- Holds a circuit board behind the socket plate of a robot's foot, so that both draw out together.
- Datum: the plate's inner face, on its middle line at floor level; x inward, y across, z up.
- Plate: two M3 threads at y = ±55, z = 30. Points of socket screws may stand through at y = ±12 and ±44, z = 30.5. Socket windows start at z = 39.
- It passes an opening 140 mm wide whose lower edge is at z = 17.
- Board: 64 × 84 mm, hole pattern 56 × 76 mm, centred at x = 47, on four pressed-in M3 standoffs, 8 mm high.
- The cable screens are earthed through the board's screws to the plate.
- 300 a year.

A shelf on an upright flange does the job, and one bend makes it. The sheet is S235, 1.52 mm thick, zinc plated and left bare, because the earth path runs from the board's standoffs through the tray and its screws into the plate. Paint would break it.

The underside lies at z = 19, which clears the opening's edge by 2 mm on the way out. The flange rises 17 mm, to z = 36, and so stays below the socket windows. The shelf is 122 mm wide, for the two fixing screws at ±55, and 82 mm deep, just past the board.

The standoffs are pressed into 4.2 mm holes, so no nuts are needed underneath. Four 4.5 mm holes in the flange give room to the socket screws' points; without them, a long screw would hold the tray off the plate.

CAD program (build123d, mm):

```python
"""Board tray. Here z = 0 is its underside, which lies 19 above the floor; x and y are the brief's."""

import math
from collections import namedtuple
from functools import cache
from build123d import *

SHEET = 1.52
LEAD = 0.5
CAST_EDGE = 0.5                     # for Mouth cuts; this part has none
CLEAR = {3: 3.4, 4: 4.5, 5: 5.5, 6: 6.6, 8: 9}
PILOT_L, PILOT_EDGE, PIN_SLIDE = 0.9, 0.15, 0.5   # for Land and Slot cuts; this part has none
SOCKET_Y = 28
SOCKET_Z = 72
TRAY_Z, TRAY_L, TRAY_W, TRAY_H, TRAY_SCREWS = 19, 82, 122, 17, [(-55, 11), (55, 11)]   # the board slides out with the socket plate
BOARD_X = 47
BOARD_HOLES = (56, 76)


def polar(r, degrees, centre=(0, 0)):
    return centre[0] + r * math.cos(math.radians(degrees)), centre[1] + r * math.sin(math.radians(degrees))


def frame(at, out, x=None):
    """A place whose z points along out."""
    out = Vector(out).normalized()
    return Plane(at, Vector(x) if x else Vector(1, 0, 0) if abs(out.X) < 1e-6 else Vector(0, 1, 0) if abs(out.Y) < 1e-6 else Vector(0, 0, 1), out).location


def outline(*corners):
    """A face through corners (x, y) or (x, y, radius)."""
    marks = []
    for k, c in enumerate(corners):
        p, a, b = (Vector(q[0], q[1]) for q in (c, corners[k - 1], corners[(k + 1) % len(corners)]))
        if len(c) < 3 or not c[2]:
            marks.append((p,))
            continue
        u, v = (a - p).normalized(), (b - p).normalized()
        half = math.acos(u.dot(v)) / 2
        marks.append((p + u * (c[2] / math.tan(half)), p + (u + v).normalized() * (c[2] / math.sin(half) - c[2]), p + v * (c[2] / math.tan(half))))
    return joined(marks)


def joined(marks):
    """A face from corners (one point) and arcs (three points), with lines between them."""
    edges = []
    for m, after in zip(marks, marks[1:] + marks[:1]):
        if len(m) == 3:
            edges.append(Edge.make_three_point_arc(*m))
        if (Vector(m[-1]) - Vector(after[0])).length > 1e-6:
            edges.append(Edge.make_line(m[-1], after[0]))
    face = Face(Wire(edges))
    return face if face.normal_at().Z > 0 else -face


def hull(circles, grow=0):
    """The face inside a band round circles (x, y, radius), listed anticlockwise."""
    normals = [math.degrees(math.atan2(b[1] - a[1], b[0] - a[0]) - math.acos((a[2] - b[2]) / math.dist(a[:2], b[:2]))) for a, b in zip(circles, circles[1:] + circles[:1])]
    return joined([tuple(polar(c[2] + grow, normals[k - 1] + f * ((normals[k] - normals[k - 1]) % 360), c) for f in (0, 0.5, 1)) for k, c in enumerate(circles)])


def disc(d, x=0, y=0):
    return Face(Wire.make_circle(d / 2, Plane((x, y, 0))))


def prism(face, a, b, axis="Z", draft=0, edge=0):
    """The face drawn from a to b along an axis; it narrows toward b by draft, and its rim at b is rounded by edge."""
    plane = {"Z": Plane.XY.offset(a), "Y": Plane.XZ.offset(-a), "X": Plane.YZ.offset(a)}[axis]
    along = {"X": Vector(1, 0, 0), "Y": Vector(0, 1, 0), "Z": Vector(0, 0, 1)}[axis] * math.copysign(1, b - a)
    face = plane.location * face
    face = face if face.normal_at().dot(along) > 0 else -face
    solid = Solid.extrude_taper(face, along * abs(b - a), draft) if draft else Solid.extrude(face, along * abs(b - a))
    return solid.fillet(edge, solid.faces().sort_by(Axis((0, 0, 0), along))[-1].edges()) if edge else solid


def broken(*corners):
    """A lathe profile of (radius, z) points; a third number is that corner's chamfer."""
    points = []
    for k, c in enumerate(corners):
        ends = (corners[k - 1], corners[(k + 1) % len(corners)]) if len(c) > 2 else ()
        points += [tuple(p + (q - p) * c[2] / math.dist(c[:2], end[:2]) for p, q in zip(c[:2], end)) for end in ends] or [c]
    return points


def half_section(profile):
    return Plane.XZ.location * outline(*profile)


def spun(points, place=Location()):
    """The solid of revolution of (radius, z) points about the place's z."""
    return place * Solid.revolve(half_section(points), 360, Axis.Z)


def post(d, a, b, place=Location()):
    return place * prism(disc(d), a, b)


Bore = namedtuple("Bore", "place d depth m thread reamed point", defaults=(140,))
Seat = namedtuple("Seat", "place d height cored fit lead", defaults=(0, False, LEAD))
Spot = namedtuple("Spot", "place d height")
Land = namedtuple("Land", "place d height pilot")
Slot = namedtuple("Slot", "place d depth")
Mouth = namedtuple("Mouth", "place outline")


def drilled(place, points, d, depth, reamed=False):
    return [Bore(place * Pos(*p), d, depth, 0, 0, reamed) for p in points]


def slot_outline(d):
    return hull([(s * PIN_SLIDE, 0, d / 2) for s in (-1, 1)])


def cutter(cut):
    """What a hole, a seat or a chamfer takes away."""
    if isinstance(cut, Mouth):
        return cut.place * prism(Face(cut.outline.outer_wire().offset_2d(2 * CAST_EDGE)), CAST_EDGE, -1.1 * CAST_EDGE, draft=45)
    r = cut.d / 2
    if isinstance(cut, Slot):
        return cut.place * prism(slot_outline(cut.d), 1, -cut.depth)
    if isinstance(cut, Land):
        return spun(broken((0, PILOT_L), (cut.pilot / 2, PILOT_L, PILOT_EDGE), (cut.pilot / 2, 0), (r, 0), (r, cut.height), (0, cut.height)), cut.place)
    if isinstance(cut, Spot):
        return post(cut.d, 0, cut.height, cut.place)
    if isinstance(cut, Seat):
        lead = min(cut.lead, cut.height / 2)
        mouth = [(r, cut.height - lead), (r + lead, cut.height)] if cut.fit and lead else [(r, cut.height)]
        return spun([(0, 0), (r, 0), *mouth, (0, cut.height)], cut.place)
    top = [(cut.m / 2, 1), (cut.m / 2, -cut.thread), (r, -cut.thread)] if cut.m else [(r, 1)]
    return spun([(0, 1), *top, (r, -cut.depth), (0, -cut.depth - r / math.tan(math.radians(cut.point / 2)))], cut.place)


def machine(cuts):
    """Takes its seats, then its holes, out of the part that is being built."""
    for seat in (c for c in cuts if not isinstance(c, Bore)):
        add(cutter(seat), mode=Mode.SUBTRACT)
    if holes := [cutter(c) for c in cuts if isinstance(c, Bore)]:
        add(holes, mode=Mode.SUBTRACT)


SIDES = (-1, 1)
SOCKET_SCREWS = [(a * 16, b * 41.5) for a in SIDES for b in SIDES]   # housing size 10B
BOARD_SCREWS = [(a * BOARD_HOLES[0] / 2, b * BOARD_HOLES[1] / 2) for a in SIDES for b in SIDES]
BOARD_POSTS, CLINCH_HOLE = [(BOARD_X + x, y) for x, y in BOARD_SCREWS], 4.2
TRAY_FLANGE_HOLES = [(CLEAR[3], TRAY_SCREWS), (CLEAR[4], [(s * SOCKET_Y + y, SOCKET_Z + z - TRAY_Z) for s in SIDES for y, z in SOCKET_SCREWS if z < 0])]   # its own screws, and room for the sockets'


@cache
def make_board_tray():
    with BuildPart() as p:
        add(prism(outline((0, 0, 2 * SHEET), (TRAY_L, 0), (TRAY_L, SHEET), (SHEET, SHEET, SHEET), (SHEET, TRAY_H), (0, TRAY_H)), -TRAY_W / 2, TRAY_W / 2, "Y"))
        fillet([e for e in p.edges() if abs(e.length - SHEET) < 1e-3], COVER_CORNER)
        machine(drilled(Pos(0, 0, SHEET), BOARD_POSTS, CLINCH_HOLE, SHEET) + [b for d, points in TRAY_FLANGE_HOLES for b in drilled(frame((SHEET, 0, 0), (1, 0, 0)), points, d, SHEET)])
    return p.part


COVER_CORNER = 4

result = make_board_tray()
```
